A lead screw, cranked by hand, racks a circuit breaker into its cradle. This bearing guides the screw and takes its thrust both ways.

- Datum: the front face of the cradle's base, a 3 mm steel sheet with a 20.5 mm hole. Behind it is a steel block with a 20 mm hole that ends 23 mm from the datum.
- Screw: steel, journal 13.9 mm. Its collar, 22 mm in diameter, stands 23.6 mm behind the datum.
- In front, a steel nut of 24 mm diameter, chamfered 0.4 mm, is set on the screw for end play and then pinned. Its face can come to 4.15 mm from the datum.
- Screw heads on the base begin 15.6 mm from the axis.
- Thrust on the front nut: about 0.8 kN in racking in, and 6.1 kN at standstill in a short circuit. Racking out loads the collar.
- About 25 turns each way, once a year; dusty, greased.
- Quantity: 3,000 a year.

Both the nut and the collar that rub here are steel, so the bearing is turned from CuSn12 bronze, in one piece for guiding and thrust.

The larger thrust comes from the front, and there it has a flange 28 mm in diameter and 4 mm thick. The nut's face covers a ring from 14 to 23.2 mm, 269 mm², so a short circuit presses it with 6,100 / 269 = 23 MPa, and racking in with 3. The flange rests on the base outside the 20.5 mm hole, and so the press fit has no part of that load. It stays 1.6 mm clear of the screw heads.

The body is 0.06 mm larger than the block's hole and is pressed in. At 23.5 mm long it stands 0.5 mm out of the block, so the collar runs on bronze and not on the steel block. That leaves 0.1 mm to the collar.

Pressing in closes the 14 mm bore by about 0.05 mm inside the block, which would halve the journal's play. So the bore is reamed to 14 mm again once the bush is in place, and the journal then has 0.1 mm of play.

The part in CadQuery (millimetres):

```python
"""Screw bush."""

import cadquery as cq

BUSH_PRESS = 0.06
BASE_T = 3
THRUST_T = 20

SCREW_BUSH = BASE_T + THRUST_T + 0.5
steps = [(28, 4), (20 + BUSH_PRESS, SCREW_BUSH)]
start = -4
bore = 14
edge = 0.4

# Steps (diameter, length) along z, with both ends chamfered.
(flange_d, flange_long), (body_d, body_long) = steps

result = (
    cq.Workplane("XY", origin=(0, 0, start))
    .circle(flange_d / 2)
    .extrude(flange_long)
    .faces(">Z")
    .workplane()
    .circle(body_d / 2)
    .extrude(body_long)
    .faces("<Z or >Z")
    .edges()
    .chamfer(edge)
    .faces(">Z")
    .workplane()
    .hole(bore)
)
```
